The tank of a spraying drone is filled through a polyethylene neck, and this cap closes it by hand, often in wet gloves. The neck has a 60 mm thread of 3 mm pitch, is 18 mm high with its thread on the top 11 mm, and has a 46 mm bore. A silicone ring, 61 mm outside, 46 mm inside and 2 mm thick, seals on the neck's top, pressed by 0.35 mm, and must stay in the cap when it is off. The cap also carries a rubber breather valve. Its stem snaps into a 6 mm hole in a wall 2.9 mm thick, and its 16 mm umbrella covers the outlets for pressure. A battery's tray ends 59.8 mm from the neck's axis. Crop chemicals, sun, 0 to 45 °C; 1,000 a year.

Polypropylene withstands the usual crop chemicals and moulds well. Plain grades turn brittle in the sun, so the cap needs a black, UV-stabilised one. At 1,000 a year I mould a plain ribbed cup and cut its thread on a lathe afterwards, so the mould needs no unscrewing core.

The skirt is 15 mm deep. With the ring pressed it overlaps the neck's thread by about 8 mm, or 2.7 turns, and stays clear of the tank. Behind the thread a groove 0.4 mm deep in radius makes the bore 60.8 mm. The 61 mm ring snaps in there and comes away with the cap.

Sixteen ribs round the skirt give wet gloves a hold. They reach 34 mm from the axis, well short of the battery.

The top is 3.4 mm thick. Inside the ring's seat it is dished by 0.5 mm, which leaves the 2.9 mm that the valve's stem needs. Two 1.5 mm vents sit 5.5 mm from the centre, under the umbrella, so pressure can lift it.

The part in CadQuery (millimetres):

```python
"""Filler cap."""

import cadquery as cq

LEAD_IN = 0.5
FILLER_D = 60
NECK_LIP = 7
NECK_RELIEF = 4.5
LID_T, LID_DEPTH, VENT_D = 3.4, 15, 1.5
VALVE_HOLE = 6
LID_VENTS = [(side * 5.5, 0) for side in (1, -1)]  # under the umbrella
LID_GROOVE = 0.4

r = FILLER_D / 2

# A ribbed cap whose inner face lies on z = 0
lid = (
    cq.Workplane("XZ")
    .polyline([
        (0, LEAD_IN),
        (r - NECK_LIP - LEAD_IN, LEAD_IN),
        (r - NECK_LIP, 0),  # dished inside the gasket's seat
        (r + LID_GROOVE, 0),
        (r + LID_GROOVE, -NECK_RELIEF),
        (r, -NECK_RELIEF),
        (r, -LID_DEPTH),
        (r + LID_T - 0.4, -LID_DEPTH),
        (r + LID_T - 0.8, LID_T),
        (0, LID_T),
    ])
    .close()
    .revolve(360, (0, 0, 0), (0, 1, 0))
    .edges(">Z")
    .fillet(1.5)
)

rib = cq.Solid.makeCone(1.8, 1.2, LID_DEPTH)
ribs = (
    cq.Workplane("XY", origin=(0, 0, -LID_DEPTH))
    .polarArray(r + LID_T - 1.1, 0, 360, 16)
    .eachpoint(lambda loc: rib.moved(loc))
)

cap = (
    lid.union(ribs)
    .faces(">Z")
    .workplane(origin=(0, 0, 0))
    .hole(VALVE_HOLE)
    .pushPoints(LID_VENTS)
    .hole(VENT_D)
)

result = cap
```
